A row of eight battery cells is kept under 2.5 kN by two steel strap loops. Design the plate that passes this force from a foam pad, 148 x 100 mm, to the loops; one stands at each end of the row.

Let x run outward from the pad's face, y sideways from the row's middle, z up from the plate's foot. The loops are 161 mm wide inside, with 6 mm corner radii. Their band is 16 x 0.8 mm, with lower edges at z = 20 and 69. They go on while a press holds the row short, and must not creep along z later.

M6 bolts run along z at x = 9, y = ±75. Spacers and a terminal holder stand on the plate at z = 105. The holder's spigot, 11.7 x 21.7 x 10 mm, needs a socket at x = 9 that resists turning, at y = 48.5 or -48.5 depending on the row's end. Plate and straps have 28 mm along x. We need 160,000 a year.

The plate is a beam: the pad pushes along its middle and the straps pull at its two edges. Its section stays the same over its height, so I saw it from a 6063-T6 extrusion, 105 mm long.

The section is 18 x 161 mm, with 6 mm corners that match the loops. Four voids, 12 mm deep, leave 3 mm walls front and back. They remove 45% of the metal, yet the section there keeps 1 - (12/18)³ = 70% of its bending stiffness.

The two outer voids, 12 x 22 mm, also take the terminal holder's spigot and stop it from turning. There is one on each side, so the same plate fits both ends of a row. Holes of 6.6 mm let the bolts through.

Two ribs, 0.5 mm high, run up the outer face. Seats 16.5 mm wide are milled through them for the straps. The press need shorten the row only a little for the loops to pass the ribs; then they drop in and can't creep.

CAD program (FreeCAD, mm):

```python
"""End plate. The straps pass over its two ribs while the row is in the press, and drop into their seats.
Here x = 0 is the middle of the plate's thickness, 9 mm outward from the pad's face."""

import FreeCAD as App
import Part
from FreeCAD import Vector

CLEAR = {3: 3.4, 4: 4.5, 5: 5.5, 6: 6.6, 8: 9}  # ISO 273 clearance holes
CELL_L = 160
POLE_PITCH = 97
SIDE_SHEET_T = 0.25
END_RIB_W, END_RIB_H, END_RIB_PITCH, STRAP_PLAY = 5, 0.5, 70, 0.25
ROW_W = CELL_L + 2 * (SIDE_SHEET_T + STRAP_PLAY)
END_T = 18
END_H = 105
END_R = 6
END_BOLTS = 150
END_VOID_T = 12
END_VOID_L = 22
STRAP_W = 16
STRAP_Z = (20, 69)
SIDES = (-1, 1)


def rounded_block(x, y, length, width, radius):
    """Block of the plate's height, centred on x and y, with rounded upright edges."""
    box = Part.makeBox(length, width, END_H, Vector(x - length / 2, y - width / 2, 0))
    return box.makeFillet(radius, [e for e in box.Edges if e.BoundBox.ZLength > END_H / 2])


web = (END_T - END_VOID_T) / 2
inner = (POLE_PITCH - END_VOID_L - 3 * web) / 2

part = rounded_block(0, 0, END_T, ROW_W, END_R)
ribs = [rounded_block(END_T / 2, s * END_RIB_PITCH / 2, 2 * END_RIB_H, END_RIB_W, 0.4) for s in SIDES]
part = part.multiFuse(ribs).removeSplitter()

for s in SIDES:
    part = part.cut(rounded_block(0, s * POLE_PITCH / 2, END_VOID_T, END_VOID_L, 2.5))
    part = part.cut(rounded_block(0, s * (inner + web) / 2, END_VOID_T, inner, 2.5))
    part = part.cut(Part.makeCylinder(CLEAR[6] / 2, END_H, Vector(0, s * END_BOLTS / 2, 0)))

for z in STRAP_Z:  # seats of the straps
    part = part.cut(Part.makeBox(2 * END_RIB_H, ROW_W, STRAP_W + 2 * STRAP_PLAY,
                                 Vector(END_T / 2, -ROW_W / 2, z - STRAP_PLAY)))

result = part.removeSplitter()
Part.show(result)
```
